- Floor on which two drone batteries slide forward into place.
- Datum: x from the centreline, y aft from the wing's leading edge, z up from the pads under the fins. The underside is level, at z 102.
- Batteries: 4 kg each, 79 wide, 185 long, 132 high, edges rounded to 8, from x 0.2 to 79.2 on each side. In place they lie at y −382 to −197; they slide aft for removal.
- Side plates: 3 mm thick, inner faces at x ±80, with slots 24.3 × 3.3 at y −270, −185, −120 and −68. Ahead of y −320 the hull narrows and their lower edges rise; from about y −340 they lie above the tray.
- Nose bulkhead: y −385 to −382, with one such slot at x 0.
- A beam lies underneath at y −34 to −6. Two M5 screws pass into it at x ±20, y −20, and hold a battery stop.
- Cooling air enters below, at y −364 and −334.
- Touchdown: 5.3 g, 416 N from both batteries.
- Quantity: 150 a year.

A flat sliding floor with straight tabs suits 3 mm plywood, laser-cut and bonded into the slots.

It reaches from the nose bulkhead to y 20, past the beam. Behind y −320 it is 160 mm wide. Ahead of that it tapers to 110 mm, because the hull closes in and the side plates rise past it. Eight side tabs and one nose tab locate it.

Six windows save weight and let air reach the batteries. Each is 44 mm wide, from x 14 to 58, so a battery always slides on the rims on both sides of them and cannot drop in. The outer rim lies beside the side plate. A battery's mass centre lies midway between the rims, so half of its weight rests on the middle. If that sags by more than about 0.5 mm at touchdown, the two batteries tip together, prop each other at the top and stand on the outer rims alone. At 208 N each, they then press on each other, and low down on the side plates, with 208 × 31.5 / 116 = 56 N.

Two 5.5 mm holes pass the stop's screws into the beam, so the plywood needs no thread.

CAD program (CadQuery, mm):

```python
"""Battery tray. Its underside lies on Z = 0, which is z 102 in the aircraft; x and y are the aircraft's."""

import cadquery as cq

PLY = 3
CLEAR = {3: 3.4, 4: 4.5, 5: 5.5, 8: 8.5}  # clearance holes
BULKHEADS = (-385, -160, 418, 900, 1130)
SIDE_X = 80
TAB = 24
TRAY_NOSE = 55
TAPER_Y = -320
BATTERY_TRAY_END = 20
BATTERY_TABS = (-270, -185, -120, -68)
PACK_SCREW_X = 20
LEG_AT = (105, -20)


def window(x0, x1, y0, y1, radius=8):
    """A rectangle, with rounded corners unless radius is 0, for an opening or a tab."""
    block = cq.Workplane("XY").box(x1 - x0, y1 - y0, PLY, centered=False).translate((x0, y0, 0))
    return block.edges("|Z").fillet(radius) if radius else block


def pack_windows(*spans):
    """Narrower than a pack, which slides on their rims."""
    return [window(*sorted((s * 14, s * 58)), y0, y1, 15) for s in (1, -1) for y0, y1 in spans]


PACK_SCREWS = [(s * PACK_SCREW_X, LEG_AT[1]) for s in (1, -1)]

nose = BULKHEADS[0] + PLY
side = [(TRAY_NOSE, nose), (SIDE_X, TAPER_Y), (SIDE_X, BATTERY_TRAY_END)]

result = cq.Workplane("XY").polyline([*side, *((-x, y) for x, y in side[::-1])]).close().extrude(PLY)

for y in BATTERY_TABS:
    result = result.union(window(-SIDE_X - PLY, SIDE_X + PLY, y - TAB / 2, y + TAB / 2, 0))
result = result.union(window(-TAB / 2, TAB / 2, nose - PLY, nose + 1, 0))

for opening in pack_windows((-340, -255), (-240, -180), (-150, -50)):
    result = result.cut(opening)

result = result.faces(">Z").workplane(origin=(0, 0, PLY)).pushPoints(PACK_SCREWS).hole(CLEAR[5])
```
